Two hollow frame rails of a solar module meet at a mitred corner. One part inside them must hold the joint shut and join the rails electrically.

- Datum: the point where the outer faces of the two chambers meet, at 90°. Each chamber is 8.6 mm wide and 25.8 mm high, with relieved corners.
- Drain slots open into the chambers from 63 mm along.
- It is pushed in by a framing press, which then drives dimples into the chamber's inner wall: 3 mm long, 10 mm high, 0.75 mm deep, centred 23 and 35 mm from the datum.
- The chamber walls carry 15 µm of anodising, which does not conduct.
- The corner passes 868 N along the chamber's height.
- Outdoors, -40 to +85 °C. No screws.
- 2,000,000 a year.

An L-shaped slice of one extrusion does the whole job: 6063-T6, sawn 25.6 mm high for 0.2 mm of play, and left bare so that it conducts.

Each leg is 46 mm long, short of the drains, with a tapered nose to find the chamber. Five saw-tooth ribs face the inner wall. Their gentle slopes lead inward and their steep faces look back at the corner. Over the ribs the leg is 0.08 mm wider than the chamber, so it bites 0.04 mm into each side, through the 15 µm of anodising.

The dimples land against the steep faces of the third and fifth ribs, so a rail cannot draw off. The legs are hollow with 1.8 mm walls, but 3 mm webs stand under those two ribs to back the punch.

Even with 868 N at the full 46 mm, the two walls (393 mm³) see 102 MPa.

CAD program (CadQuery, mm):

```python
"""Corner key."""

import cadquery as cq

DEPTH = 40
LIP_T = 3.2
SHELF_T = 3.2
FLANGE_T = 2.2
RAIL_R = 0.4
MOUTH = 5.6
CHAMBER_W = 8.6
CHAMBER_Z = LIP_T + MOUTH + SHELF_T
CHAMBER_H = DEPTH - FLANGE_T - CHAMBER_Z
KEY_LEG, KEY_T, KEY_H, KEY_WALL, KEY_NOSE = 46, 7.8, CHAMBER_H - 0.2, 1.8, 4
KEY_RIBS, KEY_FIRST_RIB, KEY_RIB_PITCH, RIB_LEAN, KEY_BITE = 5, 12, 6, 0.5, 0.04  # the bite is on each side
CRIMP_RIBS = (2, 4)
KEY_WEB = 3  # across the key's hollow under each of these ribs, to back the crimping punch
SIDES = (-1, 1)


def key_body():
    """Two hollow legs with tapered noses and saw-tooth ribs; the ribs that the rails are crimped behind stand on webs."""
    crest, hollow = CHAMBER_W + KEY_BITE, KEY_T - 2 * KEY_WALL
    void_ends = [KEY_T, *[KEY_FIRST_RIB + k * KEY_RIB_PITCH + s * KEY_WEB / 2 for k in CRIMP_RIBS for s in SIDES], KEY_LEG - KEY_NOSE]
    leg = [(1, -KEY_BITE), (KEY_LEG - KEY_NOSE, -KEY_BITE), (KEY_LEG, 1), (KEY_LEG, KEY_T - 1), (KEY_LEG - KEY_NOSE, KEY_T)]
    for k in reversed(range(KEY_RIBS)):
        x = KEY_FIRST_RIB + k * KEY_RIB_PITCH
        leg += [(x + 4, KEY_T), (x + 1.5, crest), (x + RIB_LEAN, crest), (x, KEY_T)]
    body = (
        cq.Workplane("XY")
        .polyline([*leg, (KEY_T, KEY_T), *[(y, x) for x, y in reversed(leg)]])
        .close()
        .extrude(KEY_H)
        .edges("|Z")
        .fillet(RAIL_R)
    )
    corner_void = (
        cq.Workplane("XY")
        .center(KEY_T / 2, KEY_T / 2)
        .rect(hollow, hollow)
        .extrude(KEY_H)
        .edges("|Z")
        .fillet(1)
    )
    body = body.cut(corner_void)
    for start, end in zip(void_ends[::2], void_ends[1::2]):
        middle = (start + end) / 2
        for x, y, angle in ((middle, KEY_T / 2, 0), (KEY_T / 2, middle, 90)):
            body = body.cut(cq.Workplane("XY").center(x, y).slot2D(end - start, hollow, angle).extrude(KEY_H))
    return body


result = key_body()
```
